Purpose: to stop a stabilizer rod lifting out of its open-topped socket when it has worked slightly loose.

The rod has a 5/16-24 stud, 7.73 to 7.91 mm over the crests, and an end face 18 to 25 mm across. The socket's face is the datum. In it is a round recess, 21 mm across and 2 mm deep, with a 0.5 mm corner radius; a 14.5 mm bore continues behind. The stud gets in and out through an 8.4 mm slot that runs upward from the centre.

This part must stay on the rod when the rod is removed, hold it at half a turn loose, and free it after about two turns of 1.058 mm. Every rod end must seat on it, not on the socket. A hand-tight rod presses with about 950 N. Outdoor use; 1,500 a year, fitted once by the archer.

Staying on the stud calls for a material that gives. Acetal does, and rain doesn't harm it. The 7.5 mm bore is 0.23 to 0.41 mm tight on the stud's crests, so the washer grips without a thread and backs out with the rod.

At 20.6 mm across it fits the 21 mm recess with 0.4 mm of play and is far wider than the slot, so the stud can't rise while the washer is in the recess. It is 2.5 mm thick: 2 mm goes in, which takes 2 / 1.058 = 1.9 turns to clear, and 0.5 mm stands proud for the rod's end to seat on.

The smallest rod end bears over about 74 mm² outside the socket's bore, or 13 MPa from tightening; creep there is to be tested. Chamfers of 0.4 mm on both outer edges clear the recess's corner, so either face can go in. It is turned from rod, drilled and parted off, which needs no mould.

CAD program (FreeCAD, mm):

```python
"""Retaining washer. Origin on the axis, at one face; either face enters the recess."""

import FreeCAD as App
import Part
from FreeCAD import Vector

WASHER_D, WASHER_HOLE, WASHER_T, WASHER_BEVEL = 20.6, 7.5, 2.5, 0.4

disc = Part.makeCylinder(WASHER_D / 2, WASHER_T)
rims = [e for e in disc.Edges if isinstance(e.Curve, Part.Circle)]
disc = disc.makeChamfer(WASHER_BEVEL, rims)

hole = Part.makeCylinder(WASHER_HOLE / 2, WASHER_T + 2, Vector(0, 0, -1))
result = disc.cut(hole)

Part.show(result)
```
